Seven bars tie the two side plates of a robot's tool together and carry what lies between them. I want one bar that fits all seven places; that is 1,400 a year.

Measured from the bar's middle:
- The side plates' inner faces are at ±81 mm. Each has a 4.5 mm hole on the bar's axis.
- Two bars lie on a gear case lid and three lie under a sloping cover. Both have screw holes at ±50 mm.
- Two bars hold a mast by a screw at the middle. One of them also takes a cable clip at 50 mm.
- On the lid, a motor's flank is 11.6 mm from one bar's axis.

The worst load is 210 N across a bar, shared by the two screws at ±50. Mortar can splash in. All screws are M4 and are undone for repairs.

Strength hardly matters here. Each outer screw brings 105 N, 31 mm from the bar's end, which makes 3.3 N m. Even where a thread crosses a 15 mm square bar, that is only 8 MPa.

The threads set the size instead. A 15 mm square section leaves 5.5 mm round an M4 thread and stays 4 mm clear of the motor. Its flat faces seat on lid, cover and mast without machining.

I saw it from 6061 square bar to 162 mm and tap it in a jig. Three M4 threads run right through, at -50, 0 and 50 mm. The outer pair serves lid, cover and clip, and the middle one the mast. Each end has an M4 thread, 11 mm deep, for the side plates.

Every bar keeps at least one thread that it doesn't use. That costs less than sorting several variants, and any bar fits any place and either way round. Anodising alone doesn't protect it from the cement, because wet mortar is alkaline and dissolves the oxide layer. Each bar therefore gets a clear acrylic lacquer over it, with the threads plugged, and splashes are wiped off whenever the cover is open.

The model, in CadQuery:

```python
"""Cross bar."""

import math
import cadquery as cq

PITCH = {3: 0.5, 4: 0.7, 5: 0.8, 6: 1, 8: 1.25, 12: 1.75}
EDGE_THREAD = 11  # depth of the M4 threads in the bar's ends
CHEEK_Y = 81
CROSS_BAR, CROSS_BAR_HOLES = 15, (-50, 0, 50)


def tapped(m, depth, x):
    """Blind threads, drilled three pitches deeper."""
    r = (m - PITCH[m]) / 2
    drill_end = x - depth - 3 * PITCH[m]
    return (
        cq.Workplane("XY")
        .polyline([
            (x, 0),
            (x, m / 2),
            (x - depth, m / 2),
            (x - depth, r),
            (drill_end, r),
            (drill_end - r / math.tan(math.radians(59)), 0),  # the drill's point
        ])
        .close()
        .revolve(360, (0, 0, 0), (1, 0, 0))
    )


def make_cross_bar():
    """Ties the cheeks together, and holds gear lid, mast or cover"""
    thread = tapped(4, EDGE_THREAD, CHEEK_Y)
    return (
        cq.Workplane("XY")
        .box(2 * CHEEK_Y, CROSS_BAR, CROSS_BAR)
        .faces(">Z")
        .workplane(origin=(0, 0, 0))
        .pushPoints([(x, 0) for x in CROSS_BAR_HOLES])
        .hole(4)
        .cut(thread)
        .cut(thread.mirror("YZ"))
    )


result = make_cross_bar()
```
